- Link that stops a cabinet door at 120 degrees, and lifts off by hand with the door at 90.
- Datum: the door's pivot, seen from above with the door shut.
- Pin on the door: 130 mm toward the handle side, 2 mm inward.
- Pin on the frame: 130 mm toward the handle side, 50 mm inward.
- Both pins are 8 mm shoulders with 13 mm heads, and share 4.4 mm of height under the heads.
- Doors are hung on either hand.
- Load: a 100 N pull on a handle 547 mm from the pivot, with the door against its stop.
- Indoors, often moved.
- Twelve to a product, 3,600 a year.

The distance between the pins settles the shape. It is 48 mm with the door shut, 221 mm at 90 degrees and 253 mm at 120. So the link has an 8.3 mm hole for the door's pin and a slot for the frame's pin, whose far end is the stop. The slot starts 10 mm short of the shut position, so the stay never holds the door off its seal.

At 221 mm a 14 mm keyhole passes the 13 mm head, and the strip widens round it to 24 mm.

At the stop the link pulls only 46 mm from the pivot: 100 × 547 / 46 = 1.2 kN. The two strips beside the slot are 4.85 × 2.5 mm each, which gives 49 MPa. Round the keyhole they are 5 mm wide and bow out by 2.9 mm, so the 600 N in each also bends it: 600 × 2.9 / (2.5 × 5² / 6) = 167 MPa, or 215 MPa with the 48 MPa of tension there. S355 yields at 355 MPa, which leaves room for a harder pull, up to about 165 N.

It is a flat laser-cut piece, zinc-plated so that the slot has no paint to scrape. It is symmetrical about its length, so it fits either hand.

CAD program (OpenSCAD, mm):

```openscad
// Stay. It turns on the door's pin, at the origin. The far end of its slot stops the open door; with the door square, it lifts off by its keyhole.

$fn = 96;

FRAME_T = 2.5;
OPEN = 120;
STAY_DOOR = [-130, 2];
STAY_FRAME = [-130, 50];
STAY_W = 18;
SLOT_W = 8.3;
KEYHOLE = 14;

// Distance from the door's pin to the frame's pin, with the door open by angle.
function reach(angle) =
    let (x = STAY_DOOR[0], y = STAY_DOOR[1], c = cos(angle), s = sin(angle))
    norm(STAY_FRAME - [x * c - y * s, x * s + y * c]);

shut = reach(0);
free = reach(90);
out = reach(OPEN);

// Slot of width w along y, its end arcs centred at y0 and y1.
module slot(y0, y1, w) {
    hull()
        for (y = [y0, y1])
            translate([0, y]) circle(d = w);
}

module stay() {
    linear_extrude(FRAME_T)
        difference() {
            union() {
                slot(0, out + 4, STAY_W);
                translate([0, free]) circle(r = KEYHOLE / 2 + 5);
            }
            translate([0, free]) circle(d = KEYHOLE);
            circle(d = SLOT_W);
            slot(shut - 10, out, SLOT_W);
        }
}

stay();
```
